Design the arch by which a full camping pot hangs from a hook over a wood fire. The datum is its pivot line, which crosses the pot's axis.

- At each end it turns in a 3.3 mm hole in a tab. The tab's faces lie 50.2 and 50.7 mm from the pot's axis, with the pot's wall behind at 47.5 mm. It must not come out of the holes.
- The tabs are loose until they are welded to the pot, so they can be threaded on first.
- On its way up it clears the rim, 49.8 mm from the axis at the sides, and a spout whose lip passes 55.2 mm from the pivot line.
- It also clears a knob 27 mm across that ends 18.6 mm above the pivot line.
- The hook must settle in the middle.
- Lowered onto the wall at the spout's side, it stays within 70 mm of the pot's axis.
- It carries 30 N without a lasting bend.
- 30,000 a year.

Flames and weight point to titanium, and an arch of constant section is cheapest as bent wire, here 3 mm to suit the holes.

The sides run at 54 mm, which leaves 2.7 mm beside the rim. At the crown the wire turns up into a peak with a 6 mm radius. It centres the hook, and its inside passes 68.6 mm from the pivot line, well over the spout. Lowered, the bail reaches 61 mm from the pot's axis.

The ends turn inward through the tabs, and their last 2 mm is pinched to 1.6 mm thick. That makes them 4.8 mm wide, too wide for the holes.

The bends beside the tabs have a 3 mm radius at the wire's centre, which stretches their outside by 1.5 / 3 = 50%. At the peak it is 25%. Grade 2 is rated for about 20% cold, so these bends are made at about 600 °C, and the first ones are checked for cracks.

As a half ring on two pins it sees 0.182 × 30 × 54 = 295 N·mm. Over 2.65 mm³ that is 111 MPa. The tips have 0.4 mm to move before they bear on the wall, which adds about 30 MPa. Grade 2 yields at 275 when cold; a pull test should confirm it. At 300 °C, which a wood fire can give it, only some 110 is left. That is enough for a full pot, whose 10 N make 37 + 30 = 67 MPa, but not for 30 N, which make 111 + 30 = 141, so the bail as drawn misses that need over the fire. The wire must change to titanium grade 9, equally thick and light, which keeps over 250 MPa at that heat. Its bends are made at about 700 °C, and the first ones are checked for cracks too. Until then, nothing more than a full pot may hang on the bail or jerk it over the fire.

The part in CadQuery (millimetres):

```python
"""Bail. About its pivot, the y axis, and lying level, with its peak toward +x; the flat tips are wider than the tabs' holes."""

from math import cos, pi, radians, sin
import cadquery as cq

POT_R = 47.5
WIRE = 3
EAR_STEP = 2.7
BAIL_R, BAIL_BEND_R, BAIL_SWEEP = 54, 3, 73
PEAK_ROOT_R, PEAK_R, PEAK_SLOPE = 12, 6, 28  # the peak centres a hook and passes over the spout
BAIL_FLAT_T, BAIL_FLAT_L = 1.6, 2  # the tips are pinched flat behind the tabs
BAIL_FLAT_W = BAIL_FLAT_T + pi * (WIRE**2 - BAIL_FLAT_T**2) / (4 * BAIL_FLAT_T)
BAIL_FLAT_Y = POT_R + EAR_STEP - 0.3


def bail_path(tip):
    """From one tip, which lies so far from the pot's axis, over the peak to the other."""
    sweep_, slope = radians(BAIL_SWEEP), radians(PEAK_SLOPE)
    flank = (BAIL_R * cos(sweep_) - PEAK_ROOT_R * (cos(slope) - cos(sweep_)) - PEAK_R * cos(slope)) / sin(slope)
    bow_x, bow_y = BAIL_BEND_R + BAIL_R * sin(sweep_), BAIL_R * cos(sweep_)
    root_x = bow_x + PEAK_ROOT_R * (sin(sweep_) - sin(slope))
    root_y = bow_y - PEAK_ROOT_R * (cos(slope) - cos(sweep_))
    peak_x, peak_y = root_x + flank * cos(slope), PEAK_R * cos(slope)
    return (
        cq.Workplane("XY")
        .moveTo(0, -tip)
        .lineTo(0, BAIL_BEND_R - BAIL_R)
        .tangentArcPoint((BAIL_BEND_R, -BAIL_R), relative=False)
        .tangentArcPoint((bow_x, -bow_y), relative=False)
        .tangentArcPoint((root_x, -root_y), relative=False)
        .lineTo(peak_x, -peak_y)
        .tangentArcPoint((peak_x, peak_y), relative=False)
        .lineTo(root_x, root_y)
        .tangentArcPoint((bow_x, bow_y), relative=False)
        .tangentArcPoint((BAIL_BEND_R, BAIL_R), relative=False)
        .tangentArcPoint((0, BAIL_R - BAIL_BEND_R), relative=False)
        .lineTo(0, tip)
        .wire()
    )


tip_plane = cq.Workplane("XZ", origin=(0, -BAIL_FLAT_Y, 0))
wire = tip_plane.circle(WIRE / 2).sweep(bail_path(BAIL_FLAT_Y))
flat = (
    cq.Workplane("XZ", origin=(0, -BAIL_FLAT_Y, 0))
    .slot2D(BAIL_FLAT_W, BAIL_FLAT_T)
    .extrude(-BAIL_FLAT_L)
)
bail = wire.union(flat).union(flat.mirror("XZ"))

result = bail
```
